- Job: second-stage rotor of an oil-sealed vane vacuum pump, 2,400 a year.
- Datum: shaft axis and middle of the chamber.
- Chamber: iron, 22 long, bore 88, centred 5.96 off the shaft. The rotor clears the bore by 0.04 at the nearest line and has 0.07 of end play in all.
- Shaft: 17.99, with a key 6 wide and 14 long, centred, whose top lies 11.5 from the axis. A shoulder of 19.95 ends level with the chamber's rear face. The rotor is pushed on from the front and must find its own place endwise.
- Vanes: two, opposed, 7.9 thick and 25 high, sliding out by 12. Each has its own spring, 4.5 wide, that stands on the rotor at mid-length.
- Load: at most the motor's whole 4.2 N·m, at 1,720 rpm.
- Surroundings: oil up to 90 °C, water and solvent vapour.

The rotor must run true to 0.04 and yet float endwise. It is therefore a separate ring of 42CrMo4, 76 across and 21.93 long, that slides on its key. It is turned, broached, slotted, nitrided and ground. The bore of 18 has only 0.01 of play on the shaft.

The vane slots are 8 wide, open at both ends, with their floors 12.5 from the axis. That leaves 3.5 of metal to the bore, so the springs can't pass through; each stands in a dip 1 deep. The keyway lies at right angles to the slots, where the rotor is solid. With the full 4.2 N·m, the key presses with 4,200 / 9 = 467 N on 8 × 2.5 mm, or 23 MPa.

Each end has a recess of 30, 2 deep. It keeps the rotor off the shaft's shoulder. It also joins the feet of the two slots, so oil pushed out by one vane can flow to the other.

CAD program (OpenSCAD, mm):

```openscad
// Short rotor. It slides on its key, and finds its own place between the faces.

$fn = 192;

ROTOR_D = 76;
SHORT = 22;
END_PLAY = 0.07;
SHAFT_D = 18;
RECESS_D = 30;
RECESS_H = 2;
VANE_T = 8;
SLOT_FLOOR = 12.5;
SPRING_HOLE = 4.8;
SPRING_DIP = 1;
ROTOR_KEY = [6, 14];
ROTOR_KEYWAY = SHAFT_D / 2 + 2.8;
eps = 0.01;

// About its middle, with two vane slots.
module rotor_body(length) {
    difference() {
        cylinder(d = ROTOR_D, h = length - END_PLAY, center = true);
        for (side = [-1, 1])
            translate([side * (SLOT_FLOOR + ROTOR_D / 2), 0, 0])
                cube([ROTOR_D, VANE_T, 2 * length], center = true);
    }
}

difference() {
    rotor_body(SHORT);
    cylinder(d = SHAFT_D, h = SHORT, center = true);
    translate([-ROTOR_KEY[0] / 2, 0, -SHORT / 2])
        cube([ROTOR_KEY[0], ROTOR_KEYWAY, SHORT]);
    for (side = [-1, 1]) {
        translate([0, 0, side * (SHORT - RECESS_H) / 2])
            cylinder(d = RECESS_D, h = RECESS_H, center = true);
        translate([side * (SLOT_FLOOR - SPRING_DIP), 0, 0])
            rotate([0, side * 90, 0])
                cylinder(d = SPRING_HOLE, h = SPRING_DIP + eps);
    }
}
```
